Housing for a 15 W underwater lamp at 30 bar in the sea. Each vehicle has two, so 80 a year.

Datum: the rear face of the lamp's glass, on the beam's axis.
- Glass: 24 mm across, 3 thick. An O-ring 19 x 1.5 seals its rear face.
- A threaded ring, M26 x 1, presses on the glass. It reaches from 3 to 8.5 mm ahead.
- Behind the glass: a reflector 17 across and 9 long, on an LED module 17 across and 2 thick. The module is bonded with thermal adhesive, whose thickness varies by some tenths, and must shed its heat through the housing.
- A clamp with a 26.05 mm bore holds the lamp from 6 to 51 mm behind.
- At the tail: a cable fitting with an M8 thread, 6 mm long, and its own face seal.
- The vehicle's deck is a flat face 16 mm above the axis.

Heat decides the material: 15 W must pass from the LED to the sea, so the body is turned from solid 6061 and anodised.

The LED sits on the floor of a pocket 11.4 mm deep. Module and reflector take 11 mm; the other 0.4 is for the adhesive. Without it a thick bond would lift the glass off its seal. The seal's groove is 1.15 mm deep, which squeezes the cord by 23%.

The head is 30 mm across, which leaves 2 mm of wall round the M26 thread and 1 mm under the deck. That thin wall has sea on both sides. Behind the seal the wall is at least 4.4 mm, and 30 bar puts only about 11 MPa on it.

The shank is 26 mm across and 46 long, to fill the clamp. A 6.8 mm way leads the wires to the M8 thread in the flat tail. Head, seats and thread are cut in one chucking.

The part in CadQuery (millimetres):

```python
"""Lamp body: z points ahead along the beam, 0 at the front rim; the rear face of the glass, the brief's datum, is at z = -10."""

import cadquery as cq

CORE = {2: 1.6, 3: 2.5, 4: 3.3, 5: 4.2, 6: 5, 8: 6.8, 10: 8.5, 16: 14}
FINE = 1  # pitch of the turned threads
LAMP_HEAD, LAMP_D, LAMP_L, LAMP_THREAD = (30, 16), 26, 62, 26
BEZEL_Z = (-1.5, -7)
GLASS, REFLECTOR, LED_T = (24, 3), (17, 9), 2
REFLECTOR_PLAY = 0.4  # under the glass, which bears on its seat and seal alone
LAMP_POCKET = LED_T + REFLECTOR[1] + REFLECTOR_PLAY
GLASS_GROOVE = (10.4, 2, 1.15)
LAMP_THREAD_Z = BEZEL_Z[1] - 0.5
LAMP_GLAND_TAP = 8

(head, long), seat, minor = LAMP_HEAD, BEZEL_Z[1] - GLASS[1], (LAMP_THREAD - FINE) / 2
floor, bore = seat - LAMP_POCKET, REFLECTOR[0] / 2 + 0.1
rim, (middle, width, depth) = GLASS[0] / 2 + 0.15, GLASS_GROOVE

body = (
    cq.Workplane("XZ")
    .polyline([
        (LAMP_THREAD / 2, 0),
        (head / 2 - 0.5, 0), (head / 2, -0.5),
        (head / 2, -long + 0.5), (head / 2 - 0.5, -long),
        (LAMP_D / 2, -long),
        (LAMP_D / 2, -LAMP_L + 1), (LAMP_D / 2 - 1, -LAMP_L),
        (4, -LAMP_L), (4, LAMP_GLAND_TAP - LAMP_L),
        (CORE[8] / 2, LAMP_GLAND_TAP - LAMP_L), (CORE[8] / 2, floor),
        (bore, floor), (bore, seat),
        (rim, seat), (rim, seat + 0.6),
        (minor, seat + 1), (minor, LAMP_THREAD_Z),
        (LAMP_THREAD / 2, LAMP_THREAD_Z),
    ])
    .close()
    .revolve(360, (0, 0), (0, 1))
)
groove = (
    cq.Workplane("XY", origin=(0, 0, seat))
    .circle(middle + width / 2)
    .circle(middle - width / 2)
    .extrude(-depth)
)

result = body.cut(groove)
```
